A fuse link is filled with quartz sand through a hole in its end cap, and the hole must then be closed for good.

- The hole is 12 mm across, in the middle of a flat, nickel-plated copper end wall 1 mm thick. The wall is flat out to 39 mm across.
- The closure must seal against damp for 20 years and hold the sand in while an arc burns in it.
- It has to find its own centre, since it is placed quickly on a full link.
- The closed hole must not give the sand room to settle.
- It may stand at most 1 mm proud of the wall, to clear the fuse base.
- Any heat for fixing must be brief, because seals lie further down the cap.
- 30,000 a year.

Twenty years of tightness on plated copper suggests a soldered metal disc rather than a push-in stopper. Brass sheet, 0.5 mm thick and tinned, solders readily and heats quickly. It can be embossed and blanked in a press.

The disc is 18 mm across. Round the 12 mm hole this leaves a solder face 3 mm wide, and only the 0.5 mm flange stands proud.

The middle is embossed into a blunt cone, 11.8 mm across at its foot and 8.8 mm at its nose. The slope leads the plug into the hole, and the foot centres it with 0.1 mm a side. The cone reaches 1.5 mm in, past the 1 mm wall. It displaces about 126 mm³, more than the hole's 113 mm³, so it presses on the sand and gives it no new room.

The model, in build123d:

```python
"""Fill plug."""

from build123d import *

plug_d, plug_t, plug_nose_d, plug_h = 18, 0.5, 8.8, 1.5  # the same hole in the plain cap takes the sand, then a plug


def half_section(*corners):
    """A sketch to revolve about z, through corners (r, z) or (r, z, fillet)."""
    with BuildSketch() as sketch:
        Polygon(*[c[:2] for c in corners], align=None)
        for r, z, size in [c for c in corners if len(c) == 3]:
            fillet(sketch.vertices().sort_by_distance((r, z, 0))[0], size)
    return Plane.XZ * sketch.sketch


nose_r, foot_r = plug_nose_d / 2, plug_nose_d / 2 + plug_h
with BuildPart() as plug:
    revolve(half_section((0, plug_h), (nose_r, plug_h), (foot_r, 0), (plug_d / 2, 0), (plug_d / 2, plug_t),
                         (foot_r, plug_t), (nose_r, plug_h + plug_t), (0, plug_h + plug_t)), Axis.Z)

result = plug.part
```
